Inside a servo drive, the live back of a circuit board faces an earthed aluminium plate 7.5 mm away. A barrier is needed on the plate. Positions are y from the drive's front and z from its bottom.

- Plate: y 17.5 to 178, z 2.5 to 187.5.
- Area to be covered: z 14 to 86 from y 15.5 to the board's rear edge at y 175, and on up to z 123 behind y 80. The bus reaches 370 V.
- Two power parts must touch bare metal: y 130.5 to 153.5, z 11.3 to 56.7; and y 119.5 to 145.5, z 65.8 to 101.8.
- Three 35 mm capacitors pass through a plate window that clears them by 4 mm. They stand at (69, 61.4), (50.6, 29.6) and (87.4, 29.6). A plug window spans y 27.5 to 55, z 33 to 59.
- A board post stands at (22, 57.5). It is 6.4 mm thick at the board and 7.2 mm at the plate, with a 0.6 mm fillet round its foot. The others, feet included, lie below z 13.2 and above z 86.8.
- The plate gets warm. 20,000 a year.

A flat barrier with many cut-outs suits a film cut in one stroke on a steel-rule die. Polycarbonate V0 resists flame, and its adhesive back holds it to the plate without screws through the insulation.

The film is 0.5 mm thick, ample for 370 V and hard for a solder point to pierce, while it takes little of the 7.5 mm gap.

Its outline is an L. The lower part runs from y 15.5 to 175 and z 14 to 86.5; behind y 80 it rises to z 123. It thus covers the area asked for and passes between the rows of posts. At the front it stands 2 mm past the plate, so the plate's edge is shielded too.

The cut-outs for the power parts clear their seats by 0.5 mm; the lower one runs out at the bottom edge. At the capacitor and plug windows it overhangs the edge by 0.5 mm. The capacitor window reaches down to z 8.1, so its cut-out runs out at the bottom edge too. The post passes through an 8.4 mm hole, which just clears the fillet at its foot.

The part in build123d (millimetres):

```python
"""Insulating sheet. Here x is the distance from the drive's front, and y is minus the height above its bottom. The face at z = 0 lies on the plate; +z points to the board."""

from build123d import *

BOARD_REAR = 175
BOARD_SPLIT = (80, 83)
POWER_POSTS = ((22, 9), (22, 57.5), (109, 9), (169, 9), (89, 180), (169, 180))  # the first is joined to PE
CONTROL_POSTS = ((24, 91), (24, 180), (72, 91), (72, 180))  # of a second board, above the front part of the first
POST_D = 6.4
PLATE_FRONT = 17.5
MODULE_AT = (142, 34)
MODULE = (22, 44.4, 5.4)
BRIDGE_AT = (132.5, 83.75)
BRIDGE = (25, 35, 5.5)
BUS_CAP = (35, 25)
BUS_CAPS_AT = (69, 40.2)
BUS_CAPS_R = 21.2
CAP_AIR = 4
PLUG_WINDOWS = (((90, 106), (124, 156)), ((27.5, 55), (33, 59)))
SHEET_T = 0.5


def outline(points, plane=Plane.XY):
    with BuildSketch(plane) as sketch:
        with BuildLine():
            Polyline(*points, close=True)
        make_face()
    return sketch.sketch


def panel(plane, across, up, radius=0):
    """A rectangle on a plane, between two values of each coordinate."""
    with BuildSketch(plane) as sketch:
        with Locations((sum(across) / 2, sum(up) / 2)):
            size = abs(across[1] - across[0]), abs(up[1] - up[0])
            RectangleRounded(*size, radius) if radius else Rectangle(*size)
    return sketch.sketch


def about(middle, size):
    return middle - size / 2, middle + size / 2


def facing_front(z):
    return Plane((0, 0, z), x_dir=(1, 0, 0), z_dir=(0, 0, -1))


SEATS = [(about(at[0], size[0] + 1), about(at[1], size[1] + 1)) for at, size in ((MODULE_AT, MODULE), (BRIDGE_AT, BRIDGE))]


def plate_windows(plane, grow=0):
    """For the bus capacitors, and for the plugs on the power board's back."""
    reach = BUS_CAP[0] / 2 + CAP_AIR + grow
    with BuildSketch(plane) as cans:
        with Locations(BUS_CAPS_AT):
            RegularPolygon(BUS_CAPS_R + 2 * reach, 3, rotation=90)
        fillet(cans.vertices(), reach)
    return [cans.sketch, *[panel(plane, *[(a - grow, b + grow) for a, b in window], 4) for window in PLUG_WINDOWS]]


def flipped(points):
    return [(y, -z) for y, z in points]


low, step, high, front, rear = POWER_POSTS[0][1] + 5, CONTROL_POSTS[0][1] - 4.5, PLUG_WINDOWS[0][1][0] - 1, PLATE_FRONT - 2, BOARD_REAR
with BuildPart() as sheet:
    with BuildSketch() as shape:
        add(outline(flipped([(front, low), (rear, low), (rear, high), (BOARD_SPLIT[0], high), (BOARD_SPLIT[0], step), (front, step)])))
        for ys, zs in SEATS:
            add(panel(Plane.XY, (ys[0] - 0.5, ys[1] + 0.5), (-zs[0] + 0.5, -zs[1] - 0.5)), mode=Mode.SUBTRACT)
        fillet(shape.vertices(), 1)
        add(plate_windows(facing_front(0), -SHEET_T), mode=Mode.SUBTRACT)
        with Locations(*flipped([POWER_POSTS[1]])):
            Circle(POST_D / 2 + 1, mode=Mode.SUBTRACT)
    extrude(amount=SHEET_T, dir=(0, 0, 1))

result = sheet.part
```
